The deck of our low AGV is split crossways, and both panels need something to lie on at the split. Please design that support.

Measure y from the vehicle's middle and x from its centreline. The panels are 6 mm thick. They meet at y = 318 with a 4 mm gap, and only the middle panel is screwed down here: M8 countersunk, 20 long, at y = 299 and x = ±134 and ±408. Below stands a cross wall, from y = 297 to 307, whose top edge is 20 mm under the panels. That edge is cut away for cables between x = ±125. Side ledges begin at x = ±428. The battery, which ends at y = 270, must lift out past your part.

A fitter of 100 kg may stand anywhere on the deck. It works indoors. We need 20 a year.

The part fills the 20 mm between wall and panels, so a flat bar of that thickness does the job without packing. I laser-cut it from 20 mm S355 plate and weld it along the wall's top edge. It is painted with the frame.

It is 854 mm long, which leaves 1 mm to the ledge at each end. Across, it runs from y = 280 to 345. The inner edge stays 10 mm clear of the battery's path. The outer edge gives the unscrewed panel a 25 mm seat.

Four M8 threads take the middle panel's screws. These reach 14 mm into the bar, so the thread is full and no nut is needed underneath.

Over the cable opening the bar spans 250 mm. A fitter's 1 kN in the middle gives 62,500 N mm over 4,333 mm³, about 14 MPa.

The part in FreeCAD (millimetres):

```python
"""Seam bar."""

import FreeCAD as App
import Part
from FreeCAD import Vector

LEDGE_X = 428
MIDDLE_SCREW_Y = (233, 299)
SEAM_SCREW_X = (-408, -134, 134, 408)
SEAM_BAR_Y, SEAM_BAR_T = (280, 345), 20


def through(shape, d, points):
    holes = [Part.makeCylinder(d / 2, SEAM_BAR_T + 2, Vector(x, y, -1)) for x, y in points]
    return shape.cut(holes)


def tapped(shape, thread, points):
    return through(shape, thread, points)


bar = Part.makeBox(
    2 * (LEDGE_X - 1),
    SEAM_BAR_Y[1] - SEAM_BAR_Y[0],
    SEAM_BAR_T,
    Vector(-LEDGE_X + 1, SEAM_BAR_Y[0], 0),
)
result = tapped(bar, 8, [(x, MIDDLE_SCREW_Y[1]) for x in SEAM_SCREW_X])
Part.show(result)
```
